- Moving contact of a switch. Two of them, face to face, grip a pair of fixed blades and join them; each carries 30 A.
- The blades are 2.5 mm thick and 10 mm wide, with centres 23 mm apart. They enter edge first between the two contacts and must spread them unaided.
- A coil spring, 6 mm across, presses on the middle of each contact's back with about 20 N.
- Each sits in a moulded pocket 33.8 x 14.2 mm and may move 1.2 mm away from its partner.
- With the blades out, the pair must stay apart by a set amount, ready for the next entry.
- Greased joint, with arcing at the entry edge.
- 12,000 a year.

Twelve thousand a year of a small flat piece with one bend is work for a press die. ETP copper 1.5 mm thick carries the current, and 5 µm of silver keeps the joint's resistance low.

The length is 33 mm, which spans both blades from outer edge to outer edge. The entry side bends away at 14° as a lip. Between two lips the mouth is 4.3 mm wide, so a 2.5 mm blade has about 0.9 mm to spare at each side before it wedges the pair open.

A half-sheared pip, 3.5 mm across and 0.9 high, stands at the centre of the contact face. With the blades out, two pips rest on each other and hold the faces 1.8 mm apart. A blade then has to lift each contact only 0.35 mm. Even leaving out the pip's width, the section is about 15 mm², or 2 A/mm² at 30 A.

The part in FreeCAD (millimetres):

```python
"""Bridge. Contact plate with a lead-in lip of 14 degrees. The pips of a pair rest on each other while the switch is open."""

import math

import FreeCAD as App
import Part
from FreeCAD import Vector

BLADE_W = 10
BLADE_PITCH = 23
BRIDGE_T = 1.5
PIP = 0.9
PIP_D = 3.5


def polar(r, angle):
    a = math.radians(angle)
    return Vector(0, r * math.cos(a), r * math.sin(a))


def bent(start, corner, end, t):
    """Section of sheet along a centre line, bent up at the corner with an inside radius of t."""
    u = (corner - start).normalize()
    v = (end - corner).normalize()
    # Normals of the two legs, towards the outside of the bend
    nu = Vector(1, 0, 0).cross(u)
    nv = Vector(1, 0, 0).cross(v)
    nm = (nu + nv).normalize()
    r = 1.5 * t
    centre = corner - u * (r * math.tan(u.getAngle(v) / 2)) - nu * r

    outer = [centre + n * (r + t / 2) for n in (nu, nm, nv)]
    inner = [centre + n * (r - t / 2) for n in (nv, nm, nu)]
    start_out, start_in = start + nu * (t / 2), start - nu * (t / 2)
    end_out, end_in = end + nv * (t / 2), end - nv * (t / 2)
    edges = [
        Part.LineSegment(start_out, outer[0]).toShape(),
        Part.Arc(*outer).toShape(),
        Part.LineSegment(outer[2], end_out).toShape(),
        Part.LineSegment(end_out, end_in).toShape(),
        Part.LineSegment(end_in, inner[0]).toShape(),
        Part.Arc(*inner).toShape(),
        Part.LineSegment(inner[2], start_in).toShape(),
        Part.LineSegment(start_in, start_out).toShape(),
    ]
    return Part.Face(Part.Wire(edges))


t = BRIDGE_T
length = BLADE_PITCH + BLADE_W
corner = Vector(0, -4, t / 2)
section = bent(Vector(0, 4.5, t / 2), corner, corner + polar(5, 166), t)
bridge = section.translated(Vector(-length / 2, 0, 0)).extrude(Vector(length, 0, 0))
bridge = bridge.fuse(Part.makeCylinder(PIP_D / 2, PIP, Vector(0, 0, -PIP)))
bridge = bridge.cut(Part.makeCylinder(PIP_D / 2, PIP, Vector(0, 0, t - PIP)))

result = bridge.removeSplitter()
Part.show(result)
```
